This tank spreads hot coolant along the top of a brazed aluminium radiator core, 1,260 mm wide and 110 mm deep, at up to 1 bar, and closes against solid end blocks 25 mm thick and 100 mm high that stand flush with the core's sides. From the middle of the core's top face, seen from the side away from the engine, a hose stub of 54.3 mm bore meets the engine side 50 mm up and 100 mm to the right; on top, 100 mm up, sits an expansion tank 80 mm wide, from 160 mm left to 600 mm right, with a 38 mm filling hole at 350 mm right and 6 mm air holes at 130 mm left and 570 mm right. Three hundred radiators a year are built.

Core, end blocks and stub all have to be joined tight, so the tank is aluminium like the core and is welded to it. 5052 folds well and welds readily, but the filler must be 5554: the common 5356 holds more magnesium, and in long service above about 65 °C, as with hot coolant, it can crack by stress corrosion. The tank is painted afterwards.

The shape is an open channel, 1,210 mm long, laser-cut with its holes and folded twice from 4 mm sheet. It fits between the end blocks, which saves folding and sealing corners.

It is 100 mm wide on a 110 mm core, so a 5 mm ledge remains on each side for the weld. Between the bends the top is flat for 84 mm, enough for the 80 mm expansion tank.

At 1 bar the 96 mm side wall bends with 0.1 x 96² / 12 / (4² / 6) = 29 MPa. Beside a weld, 5052 softens to a yield of about 90.

The holes match the bores they meet: 54.3 mm for the stub, 38 mm for filling and two of 6 mm through which air rises.

The part in build123d (millimetres):

```python
"""Top tank."""

import math
from build123d import *

X, Y, Z = Vector(1, 0, 0), Vector(0, 1, 0), Vector(0, 0, 1)
FRONT, REAR = SIDES = (-1, 1)
CUT = Mode.SUBTRACT
BEND_R = {1: 1, 1.5: 1.5, 2: 2, 3: 3, 4: 4, 5: 5, 6: 8, 8: 10, 10: 12, 20: 32}  # inside radius by thickness
MEMBER_TOP = 440
MOUNT_H = 70
HATCH_AT = (1020, 350)
SAE_X, SHAFT_H = -770, 400
AXIS_Z = MEMBER_TOP + MOUNT_H + SHAFT_H
PULLEYS = {"crank": (0, 0, 100), "fan": (0, 400, 115), "charging": (-300, 330, 40), "tensioner": (-250, 140, 38)}  # y, z, radius; the tensioner rides the slack span
FAN_Z = AXIS_Z + PULLEYS["fan"][1]
TURBO_Y, TURBO_Z = -340, 390
TURBO_IN, TURBO_OUT, TURBINE_OUT = (470, TURBO_Y, TURBO_Z), (570, -440, 580), (930, TURBO_Y, 660)
MANIFOLD_IN, WATER_OUT, WATER_IN = (870, 300, 670), (1200, 100, 770), (1150, -290, -30)
WATER_D = 60.3
CORE_W = 1260
CORE_H = 1220
CORE_D = 110
HEADER_TANK_H = 100
EXPANSION_YS = (-160, 600)
WATER_STUB_X = 900


def mid(span):
    return sum(span) / 2


def size(span):
    return span[1] - span[0]


def about(width, centre=0):
    return centre - width / 2, centre + width / 2


def across(way, level):
    """The sketch plane square to X (y, z), Y (x, z) or Z (x, y)."""
    return Plane.YZ.offset(level) if way == X else Plane.XZ.offset(-level) if way == Y else Plane.XY.offset(level)


def rods(points, way, d, length, mode=Mode.ADD):
    with Locations(*[Plane(p, z_dir=way) for p in points]):
        Cylinder(d / 2, length, align=(Align.CENTER, Align.CENTER, Align.MIN), mode=mode)


def drill(points, way, d, depth):
    rods(points, way, d, depth, CUT)


def folded(points, t, way, span, radius=None):
    """Bent sheet. The points are the sharp corners of one face; the metal lies to their left."""
    corners = [Vector(p) for p in points]
    runs = [(b - a).normalized() for a, b in zip(corners, corners[1:])]
    edges, ends = [], []
    for inset in (0, t):
        last = first = corners[0] + Z.cross(runs[0]) * inset
        for corner, a, b in zip(corners[1:], runs, runs[1:]):
            hand = math.copysign(1, a.cross(b).Z)
            r = (radius or BEND_R[t]) + t * (hand > 0)
            centre = corner - a * r * math.tan(math.radians(a.get_angle(b)) / 2) + Z.cross(a) * r * hand
            arc = [centre - Z.cross(v).normalized() * (r * hand - inset) for v in (a, a + b, b)]
            edges += [Edge.make_line(last, arc[0]), Edge.make_three_point_arc(*arc)]
            last = arc[2]
        ends.append((first, corners[-1] + Z.cross(runs[-1]) * inset))
        edges.append(Edge.make_line(last, ends[-1][1]))
    section = Face(Wire(edges + [Edge.make_line(a, b) for a, b in zip(*ends)]))
    extrude(across(way, min(span)) * section, abs(size(span)), dir=way)


def point(frame, *local):
    return (frame * Pos(Vector(*local))).position


ENGINE = Pos(SAE_X, 0, AXIS_Z)
turbo_in, turbo_out, turbine_out, manifold_in, water_out, water_in = (point(ENGINE, p) for p in (TURBO_IN, TURBO_OUT, TURBINE_OUT, MANIFOLD_IN, WATER_OUT, WATER_IN))
BOTTOM_STUB, TOP_STUB = (Vector(WATER_STUB_X, port.Y, FAN_Z + side * (CORE_H + HEADER_TANK_H) / 2) for port, side in zip((water_in, water_out), SIDES))
TANK_END_T = 25
RADIATOR_NECK_BORE = 38
AIR_VENT_D, AIR_VENT_YS = 6, about(size(EXPANSION_YS) - 60, mid(EXPANSION_YS))


def header_tank(stub):
    """Open toward z = 0, with the hose stub's hole at (x side, y)."""
    folded([(CORE_D / 2 - 5, 0), (CORE_D / 2 - 5, HEADER_TANK_H), (5 - CORE_D / 2, HEADER_TANK_H), (5 - CORE_D / 2, 0)], 4, Y, about(CORE_W - 2 * TANK_END_T))
    drill([(0, stub[1], HEADER_TANK_H / 2)], X * stub[0], WATER_D - 6, CORE_D)


with BuildPart() as tank:
    header_tank((-1, TOP_STUB.Y))
    drill([(0, HATCH_AT[1], HEADER_TANK_H)], -Z, RADIATOR_NECK_BORE, 4)
    drill([(0, y, HEADER_TANK_H) for y in AIR_VENT_YS], -Z, AIR_VENT_D, 4)  # air rises into the expansion tank

result = tank.part
```
